Wheels and sprockets of a small crawler run between plastic side plates. Beside each one, this part fills the gap and passes on the axle bolt's clamping force.

- Gap: 5.8 mm, from a flat plastic face to the inner ring of a ball bearing.
- Inner ring: 4 mm bore, 6.9 mm outside. Nothing may touch the bearing beyond it.
- Plastic face: usually a 4.3 mm hole. At the idlers it is a slot 4.3 mm wide and 9.8 mm long. On the inner plates the edges of both are bevelled by 0.8 mm.
- M4 bolt, about 500 N.
- Track parts sweep past at 6.9 mm from the axis.
- One part for all places, 180 a year.

One end meets a small steel ring and the other meets soft plastic, so the two ends need different diameters.

At the bearing I keep to 6.5 mm, inside the 6.9 mm ring. The same diameter on the idler's bevelled slot would leave only about 1 mm² of plastic under it, and it would sink in. A flange 10 mm across has about 24 mm² there, or 21 MPa. It is 2 mm thick and stays well inside the 6.9 mm that the track leaves free.

The total length is 5.8 mm and the bore 4.1 mm. Aluminium holds this length under load where plastic would creep. At 180 a year a plain stepped shape pays: it is turned, drilled and parted off from bar in one chucking.

The part in build123d (millimetres):

```python
"""Axle spacer."""

from build123d import *

ON_BASE = (Align.CENTER, Align.CENTER, Align.MIN)
LINK_GAP = 0.3
HORN_Y = 25
WHEEL_W = 2 * (HORN_Y - LINK_GAP)
PLATE_SPAN = 61
SPACER_L = (PLATE_SPAN - WHEEL_W) / 2
SPACER_FLANGE_D, SPACER_FLANGE_T, SLEEVE_D, SLEEVE_BORE = 10, 2, 6.5, 4.1

with BuildPart() as spacer:
    Cylinder(SPACER_FLANGE_D / 2, SPACER_FLANGE_T, align=ON_BASE)
    Cylinder(SLEEVE_D / 2, SPACER_L, align=ON_BASE)
    Hole(SLEEVE_BORE / 2)

result = spacer.part
```
